Inside a wall-hung transfer switch, a controller board carrying 230 V needs an earthed guard against hands and loose power wires. Taking the board's centre and the face of the mounting plate as datum, the board is 102 mm wide and 72 high with its front 9.6 mm off the plate, relays and plugs stand on it, its looms leave above and below, and two M6 studs with 12 mm washers, which are the earth, stand 68 mm to either side and 17 mm up; the plate ends 80 mm to either side. The guard goes on after the wiring, through a doorway whose top edge is 39 mm above the centre, and power wires already cross in front of its place, from about 55 mm off the plate and up to about 27 mm below the centre; plan for 3,000 a year.

Looms leave the board at top and bottom, so the guard can be a simple channel, open at both ends. It is laser-cut from 1 mm DC01 with four bends, and needs no welding. It is powder coated with the feet masked, so that the studs and nuts earth it.

The channel is 110 mm wide outside, which leaves 3 mm beside the board, and 74 mm high, so it covers the board by 1 mm at each end. It stands 50 mm off the plate. That gives 39.4 mm in front of the board for relays and plugs, and stays behind the power wires.

Those wires hang in front of its lower edge, so it cannot go straight back into place. Each foot therefore has an upright slot, 40.6 × 6.6 mm. The hood enters under the doorway's top edge, is lifted to 14 mm above its final height, passes over the wires and onto the studs, and slides down behind them. The slots' length sets where it stops: their upper ends are 20.3 mm above the hood's middle and the tops of the studs 20 mm above the board's, so the hood rests on the studs only 0.3 mm low and still covers the top of the board by 0.7 mm. Slots 50 mm long would let it down 5 mm and leave the top 4 mm of the board uncovered. The feet end level with the plate's edges, and the washers sit clear of the bends.

The part in FreeCAD (millimetres):

```python
"""Hood."""

import FreeCAD as App
import Part
from FreeCAD import Vector

HEIGHT = 320
SHEET = 1
PLATE_W = 160
STUDS = [(x, z) for z in (55, HEIGHT - 55) for x in (-68, 68)]
HOOD_W, HOOD_H, HOOD_D = 110, 74, 50


def both_sides(points):
    """The right half of an outline, followed by its mirror image."""
    return [*points, *[(-x, y) for x, y in reversed(points)]]


def edges_at(shape, corners):
    """The edges along Y that pass through the given corners of the section."""
    return [e for e in shape.Edges
            if any(e.CenterOfMass.distanceToPoint(Vector(x, 0, z)) < 0.01 for x, z in corners)]


def slot(x, length, width):
    """Face of a slot along Y, centred on (x, 0)."""
    r = width / 2
    y = length / 2 - r
    return Part.Face(Part.Wire([
        Part.LineSegment(Vector(x + r, -y, 0), Vector(x + r, y, 0)).toShape(),
        Part.Arc(Vector(x + r, y, 0), Vector(x, y + r, 0), Vector(x - r, y, 0)).toShape(),
        Part.LineSegment(Vector(x - r, y, 0), Vector(x - r, -y, 0)).toShape(),
        Part.Arc(Vector(x - r, -y, 0), Vector(x, -y - r, 0), Vector(x + r, -y, 0)).toShape(),
    ]))


wall, half = (HOOD_W - SHEET) / 2, SHEET / 2
outer = both_sides([(PLATE_W / 2, SHEET), (wall + half, SHEET), (wall + half, HOOD_D)])
inner = both_sides([(PLATE_W / 2, 0), (wall - half, 0), (wall - half, HOOD_D - SHEET)])

outline = [Vector(x, -HOOD_H / 2, z) for x, z in outer + inner[::-1]]
section = Part.Face(Part.makePolygon(outline + outline[:1]))
hood = section.extrude(Vector(0, HOOD_H, 0))

# Bends: inside radius, then outside radius
hood = hood.makeFillet(SHEET, edges_at(hood, [outer[1], outer[4], inner[2], inner[3]]))
hood = hood.makeFillet(2 * SHEET, edges_at(hood, [outer[2], outer[3], inner[1], inner[4]]))

for x, z in STUDS[2:]:  # the slots' upper ends rest on the studs
    hood = hood.cut(slot(x, 40.6, 6.6).extrude(Vector(0, 0, SHEET)))

result = hood
Part.show(result)
```
